Four equal rails make the frame of a washable coarse dust filter, 345 mm square outside, that cleaners slide out of a ceiling unit every month without tools. From the flat seat that the frame lies on, retaining lips are 11.5 mm up, and two of them have 2 mm foam pads underneath that the frame should squeeze by a quarter, and a 325 mm square opening is to stay clear for air. Inside, the rails hold two nylon meshes, 0.6 mm thick and about 342 mm square, one toward each face, with corner angles between them that have 30 mm legs, 3 mm thick and 6.8 mm high; suction is at most 40 Pa, or 4 N on the frame, it gets washed in water, and 16,000 rails a year are required.

The rail is a small channel that opens inward, extruded in aluminium 6063 and sawn. Monthly washing in water doesn't attack it. An open section with even 1 mm walls needs only a simple die.

It is 10 mm high. Under lips at 11.5 mm that leaves 1.5 mm for a 2 mm pad, which is the quarter squeeze asked for. It is also 10 mm deep, so four rails leave the 325 mm opening clear.

The space between the flanges is 8 mm: 6.8 mm of corner angle and 0.6 mm of mesh on each side. The angles therefore hold the meshes against the flanges at the corners, and along the rest a glue line more than 8 mm wide holds them.

The ends are mitred at 45°, so the outer walls meet at the corners and the frame has four plain sides to slide between the lips. The outer wall also serves as the face that meets the stop.

The part in FreeCAD (millimetres):

```python
"""Prefilter rail."""

import FreeCAD as App
import Part
from FreeCAD import Vector

PREFILTER, PREFILTER_RAIL, PREFILTER_WALL = 345, 10, 1

a, t = PREFILTER_RAIL, PREFILTER_WALL
length = PREFILTER

# Solid bar with both ends mitred at 45 degrees
outline = Part.makePolygon([
    Vector(-length / 2, 0, 0),
    Vector(length / 2, 0, 0),
    Vector(length / 2 - a, a, 0),
    Vector(-length / 2 + a, a, 0),
    Vector(-length / 2, 0, 0),
])
bar = Part.Face(outline).extrude(Vector(0, 0, a))

# Channel, open towards +y
channel = Part.makeBox(length, a, a - 2 * t, Vector(-length / 2, t, t))
rail = bar.cut(channel)

result = rail
Part.show(result)
```
